A fingertip rubs along this part, a short textured strip on the side of a fidget pad, and may press it with 50 N or pick at its edge; it must never come off. Measured from the pad's flat outer wall, which is 2 mm thick, it passes through an opening 11.2 mm long and 3.0 mm high. The opening is split at half its height by the seam between two ABS shells, which are closed by ultrasonic welding. Behind the wall the space ends 3.7 mm in, and outside there is 15 mm of length for it. The yearly number is 200,000.

Since the opening is split by the seam, the strip can be wider on both sides of the wall than the hole it sits in. The head outside measures 14 × 5.6 mm and the flange inside 13 × 5 mm, so the flange overlaps the 3 mm opening by 1 mm above and below. Nobody can pull it out without opening the pad.

Between them runs a neck of 11 × 2.8 mm. Four small ridges on it stand about 0.25 mm too high for the opening. When the shells are welded, these melt into both of them and take up the play, so the strip does not rattle. That calls for ABS, the same plastic as the shells.

Five round bumps at 2.5 mm spacing stand 0.75 mm above the head. The mould parts through the middle of the row, so the bumps need no slide, and the gate is hidden on the flange.

The part in CadQuery (millimetres):

```python
"""Bump bar."""

import math

import cadquery as cq

WALL = 2
BAR_L = 14
BAR_H = 5.6
BAR_NECK = (11, 2.8)
BUMPS = 5

# head
head = (
    cq.Workplane("XZ")
    .workplane(offset=-0.05)
    .rect(BAR_L, BAR_H)
    .extrude(-1.2)
    .edges("|Y")
    .fillet(1.5)
)

neck = (
    cq.Workplane("XZ")
    .workplane(offset=-0.5)
    .rect(*BAR_NECK)
    .extrude(WALL + 1)
)

# ridges that melt into the shells when these are welded
ridges = (
    cq.Workplane("XZ")
    .workplane(offset=-0.5)
    .rarray(BAR_NECK[0] - 3, BAR_NECK[1], 2, 2)
    .polygon(4, 0.5 * math.sqrt(2))
    .extrude(WALL + 1)
)

# flange
flange = (
    cq.Workplane("XZ")
    .workplane(offset=WALL + 0.25)
    .rect(BAR_L - 1, BAR_H - 0.6)
    .extrude(1.2)
    .edges("|Y")
    .fillet(1)
)

bumps = (
    cq.Workplane("XY", origin=(0, 0.8, 0))
    .rarray((BAR_L - 4) / (BUMPS - 1), 1, BUMPS, 1)
    .sphere(1.2, angle3=180)
)

result = head.union(neck).union(ridges).union(flange).union(bumps)
```
